A swimming robot carries a thruster, a mast and the pivot of a sensor frame on each flank. This piece holds all three off the hull. We need 300 a year, and would like a single shape for left and right.

Datum: x out from the hull's middle plane, y from the piece's own middle, z up from the hull's axis. The hull offers four M3 threads on pads at x 53.2, y ±17, z -1 and -11. Mast and pivot bolt against a face at x 81 with M4 bolts at z -30, y -14 and +14. The thruster's foot stands on a floor at z -41, with two M3 screws from below at x 71, y ±8. Its jet, 37 mm across, comes from the front along x 71, z -13, and must get through.

The worst load is a 30 N knock inward on the mast's head, at z 85. The thruster pushes with 5 N. Chlorinated water.

The three neighbours sit on two walls and a floor, so a bent channel joins them in one piece, open at both ends for the jet. I use 2.28 mm 5052-H32, which takes the 2.3 mm bends, and anodise it against the pool water.

The inner wall rises to z 4 for the pads. The outer one stops at z -22, just above its bolts, so the jet meets little more than its edge. All holes lie evenly about the middle of the 48 mm length, so the piece turned round fits the other side.

The knock puts 30 x 127 = 3,800 N mm into the floor. Across the thruster's holes 41 mm of metal is left, which gives 107 MPa against a yield of about 190. Near the mast's bolt it will be higher, so I'd pull-test one. The thruster's holes lie under 4 mm from a bend and are drilled after bending.

The part in FreeCAD (millimetres):

```python
"""Outrigger."""

import FreeCAD as App
import Part
from FreeCAD import Vector

DECK_T = 2.28
M3_CLEAR = 3.4
M4_CLEAR = 4.3
SIDES = (1, -1)  # the two ways from a middle, along y or z
PAD_X = 53.2
PAD_Y = 76
PAD_SPAN = 34
PAD_Z = -6
PAD_PITCH = 10
DECK_L, DECK_Z, DECK_X, DECK_TOP, RAIL_TOP, DECK_BEND_R = 48, -43.3, 81, 4, -22, 2.3  # a channel, open to the thruster's wash
RAIL_Z = -30
PIVOT_Y = 62
MAST_FOOT_Y = 90
THRUSTER_X = 71
DUCT_SCREW_SPAN = 16


def bend(shape, z, radius):
    """Round the two lengthwise edges at height z."""
    edges = [e for e in shape.Edges if abs(e.CenterOfMass.z - z) < 1e-4 and abs(e.BoundBox.YLength - DECK_L) < 1e-3 and e.BoundBox.XLength < 1e-3]
    return shape.makeFillet(radius, edges)


PAD_SPOTS = [(PAD_Y + a * PAD_SPAN / 2, PAD_Z + b * PAD_PITCH / 2) for a in SIDES for b in SIDES]
DECK_RAIL_HOLES = [y - PAD_Y for y in (PIVOT_Y, MAST_FOOT_Y)]  # alike fore and aft, so one piece serves both sides

t = DECK_T
section = [
    (PAD_X, DECK_TOP),
    (PAD_X, DECK_Z),
    (DECK_X, DECK_Z),
    (DECK_X, RAIL_TOP),
    (DECK_X - t, RAIL_TOP),
    (DECK_X - t, DECK_Z + t),
    (PAD_X + t, DECK_Z + t),
    (PAD_X + t, DECK_TOP),
]
points = [Vector(x, -DECK_L / 2, z) for x, z in section]
deck = Part.Face(Part.makePolygon(points + points[:1])).extrude(Vector(0, DECK_L, 0))
deck = bend(deck, DECK_Z, DECK_BEND_R + t)
deck = bend(deck, DECK_Z + t, DECK_BEND_R)

holes = [Part.makeCylinder(M3_CLEAR / 2, 3 * t, Vector(PAD_X - 1.5 * t, y - PAD_Y, z), Vector(1, 0, 0)) for y, z in PAD_SPOTS]
holes += [Part.makeCylinder(M3_CLEAR / 2, 3 * t, Vector(THRUSTER_X, s * DUCT_SCREW_SPAN / 2, DECK_Z - 1.5 * t)) for s in SIDES]
holes += [Part.makeCylinder(M4_CLEAR / 2, 3 * t, Vector(DECK_X - 1.5 * t, y, RAIL_Z), Vector(1, 0, 0)) for y in DECK_RAIL_HOLES]

result = deck.cut(holes)
Part.show(result)
```
